In the base joint of a robot, a motor beside the axis drives a hollow reducer through one spur pair. Design the wheel on the reducer's input. Heights count upward from the input's end face.

- Input: 109.96 mm outside, 76 mm bore, six M8 threads on a 93 mm circle. It ends in a plain face, and its outside can serve as a pilot.
- Pinion: module 2.5, 32 teeth, 20°, 145 mm from the axis, with teeth from −5 to +19 mm.
- A 70 mm cable tube runs up the middle and doesn't turn with the wheel.
- The wheel enters through a 219 mm opening. The room's ceiling is at +30 mm, and screw heads must clear it.
- Peak pinion torque is 50.5 N m, at up to 3,520 rpm, in grease.
- The wheel must be removable. 150 a year.

A 145 mm centre distance at module 2.5 asks for 116 teeth in all, so the wheel has 84. Its 215 mm tip circle passes the 219 mm opening with 2 mm all round.

The pitch line runs at almost 15 m/s, so the teeth are hobbed in 16MnCr5, case-hardened and ground. The peak tooth force is 50.5 / 0.040 = 1,263 N. On a 22 mm face that bends the teeth very little. The pinion overlaps this face by 1 mm at each end, so small errors in height don't shorten the contact.

A recess 110 mm across and 4 mm deep centres the wheel on the input. Six M8 screws clamp it by friction; each has to hold 132.6 / (6 × 0.0465) = 475 N. Their heads end at +26 mm, 4 mm below the ceiling. The 76 mm bore continues the input's and stays 3 mm off the cable tube.

The part in CadQuery (millimetres):

```python
"""J1 centre gear, the wheel of the base joint. z counts up from the underside of the robot's base; the input's end face is at z = 290."""

import math
import cadquery as cq

CLEARANCE = {3: 3.4, 4: 4.5, 5: 5.5, 6: 6.6, 8: 9, 10: 11, 12: 13.5, 16: 17.5, 20: 22}  # ISO 273 medium


def polar(radius, angle):
    return radius * math.cos(math.radians(angle)), radius * math.sin(math.radians(angle))


BACKLASH = 0.05
module, count, start, end = 2.5, 84, 286, 308
J1_INPUT_D = 110
J1_INPUT_SPAN = (170, 290)
J1_INPUT_BORE = 76
chamfer = 0.5


def half_tooth(module, count, radius, backlash):
    """Half the angle, in radians, that a 20 degree involute tooth takes at a radius."""
    pressure = math.radians(20)
    roll = math.acos(min(1, module * count / 2 * math.cos(pressure) / radius))
    return (math.pi / 2 - backlash / module) / count + math.tan(pressure) - pressure - math.tan(roll) + roll


def toothed(module, count, start, end):
    """A prism with involute teeth, open at the tips; a tooth stands on the x axis."""
    root, tip = module * (count - 2.5) / 2, module * (count + 2) / 2 + 0.2
    flank = [(r, math.degrees(half_tooth(module, count, r, BACKLASH))) for r in (root, (root + tip) / 2, tip)]
    outline = cq.Workplane("XY", origin=(0, 0, start))
    for k in range(count):
        rise = [polar(r, 360 * k / count - half) for r, half in flank]
        fall = [polar(r, 360 * k / count + half) for r, half in flank[::-1]]
        outline = outline.lineTo(*rise[0]) if k else outline.moveTo(*rise[0])
        outline = outline.threePointArc(*rise[1:]).lineTo(*fall[0]).threePointArc(*fall[1:])
    return outline.close().extrude(end - start)


outer, recess, bore = module * (count + 2) / 2, J1_INPUT_D / 2, J1_INPUT_BORE / 2
seat = J1_INPUT_SPAN[1]

# The corners (radius, level) of the turned blank, with its outer edges chamfered
profile = [
    (outer - chamfer, start), (outer, start + chamfer),
    (outer, end - chamfer), (outer - chamfer, end),
    (bore + chamfer, end), (bore, end - chamfer),
    (bore, seat + chamfer), (bore + chamfer, seat),
    (recess, seat),
    (recess, start + chamfer), (recess + chamfer, start),
]

blank = (
    cq.Workplane("XZ")
    .polyline(profile).close()
    .revolve(360, (0, 0, 0), (0, 1, 0))
    .faces(">Z").workplane(origin=(0, 0, end))
    .polarArray(93 / 2, 0, 360, 6)
    .hole(CLEARANCE[8])
)

result = blank.intersect(toothed(module, count, start - 0.01, end + 0.01))
```
